- A pair guides the rollers at the foot of a scissor lift, one left and one right; 40 a year.
- Datum: the lift's centreline, its fixed pivot (distances rearward), and the pivot's height.
- Rollers: 39.2 across, from 133.2 to 150.2 out, on the pivot's height. They travel between 268.7 and 374.2.
- Their shaft ends in 26 mm sliding pads, 157.2 out, which need 0.3 of side play; they are faced to suit the welded base.
- A stop bar between the rails is held by M6 screws at 403.3 and 422.3.
- Feet underneath, tops 22.66 below the pivot; the last ends at 453. A front plate's back lies at −18.3.
- Up to about 130 N a roller, downward, on a side slope; knocks can lift it. Soil and rain.

The rollers must be held both up and down, so the rail is a channel laid on its side. I fold it from 2.66 mm S235 sheet with two bends. It is 40 mm high inside, which gives the rollers 0.8 mm of play.

The web's inside is 157.5 mm out, 0.3 mm from the pads. The lips reach in to 138 mm and carry the roller over about 11 mm, clear of the bend's radius. With 130 N at 14 mm on a 20 mm strip, the lip sees under 80 MPa.

The rail runs from the front plate to the last foot's rear edge, 471.3 mm. Two 6.6 mm holes take the stop bar's screws. The web also has six holes of 22 mm, ahead of the rollers' travel. The last ends at 226.5, and the pads come no further forward than 255.7. Where they slide, the web stays closed: even through a 14 mm hole a fingertip fits in from outside, and the driven pad, 0.3 mm behind the web, would shear it. Every hole lies at half height, so one part, turned over, serves both sides. Once welded, the base is painted black against soil and rain; coats of about 0.1 mm on each lip still leave the rollers 0.6 mm of play. The coat on the web would cut the pads' 0.3 mm to 0.2 mm, so they are faced only after the base is painted, to suit it as it then is.

The model, in build123d:

```python
"""Left base rail. x = 0 is the lift's centreline and z = 0 the pivot's height; y runs rearward, and the fixed pivot lies at y = -75."""

import math
from build123d import *

STOUT = 2.66
CLEAR = {3: 3.4, 4: 4.5, 5: 5.5, 6: 6.6, 8: 8.2}  # holes for screws
ARM_L = 380
LOW_ANGLE = 10
PIVOT_Y = -75
LOW_SPAN = ARM_L * math.cos(math.radians(LOW_ANGLE))
TRACK_X, TRACK_H, TRACK_LIP_X = 157.5, 40, 138  # inside of the channels
ROLLER_D = 39.2
BASE_FRONT = -96
BASE_REAR = 378
BASE_HOLES = [(-27 + 33.5 * i, 22) for i in range(6)]  # none where the pads slide: they would shear a fingertip
STOP_GAP = 1.5
STOP_SCREWS = (8, 27)
STOP_Y = PIVOT_Y + LOW_SPAN + ROLLER_D / 2 + STOP_GAP  # the rollers meet the stop bar here
Z = Vector(0, 0, 1)
CUT = Mode.SUBTRACT


def outline(*points):
    """A polygon; a third number rounds that corner."""
    with BuildSketch() as sketch:
        with BuildLine():
            Polyline(*[p[:2] for p in points], close=True)
        make_face()
        for p in points:
            if len(p) > 2:
                fillet(sketch.vertices().sort_by_distance((p[0], p[1], 0))[0], p[2])
    face = sketch.face()
    return face if face.normal_at().Z > 0 else -face


def folded(t, *points):
    """Section of folded sheet: the metal lies to the left of the line through the points."""
    ways = [(Vector(b) - Vector(a)).normalized() for a, b in zip(points, points[1:])]
    line, back = [], []
    for p, before, after in zip(points, ways[:1] + ways, ways + ways[-1:]):
        q = Vector(p) + Z.cross(before + after) * (t / (1 + before.dot(after)))
        turn = before.cross(after).Z
        radii = [(), ()] if abs(turn) < 1e-9 else [(2 * t,), (t,)] if turn > 0 else [(t,), (2 * t,)]
        line.append((*p, *radii[0]))
        back.append((q.X, q.Y, *radii[1]))
    return outline(*line, *reversed(back))


def channel(t):
    """Section of a lift channel, open toward -x, about its middle height."""
    high = TRACK_H / 2 + t
    return folded(t, (TRACK_LIP_X, -high), (TRACK_X + t, -high), (TRACK_X + t, high), (TRACK_LIP_X, high))


with BuildPart() as rail:
    extrude(Plane.XZ.offset(-BASE_REAR) * channel(STOUT), BASE_REAR - BASE_FRONT - STOUT)
    with BuildSketch(Plane.YZ.offset(TRACK_X)):
        for y, d in [*BASE_HOLES, *[(STOP_Y + y, CLEAR[6]) for y in STOP_SCREWS]]:
            with Locations((y, 0)):
                Circle(d / 2)
    extrude(amount=STOUT, mode=CUT)

result = rail.part
```
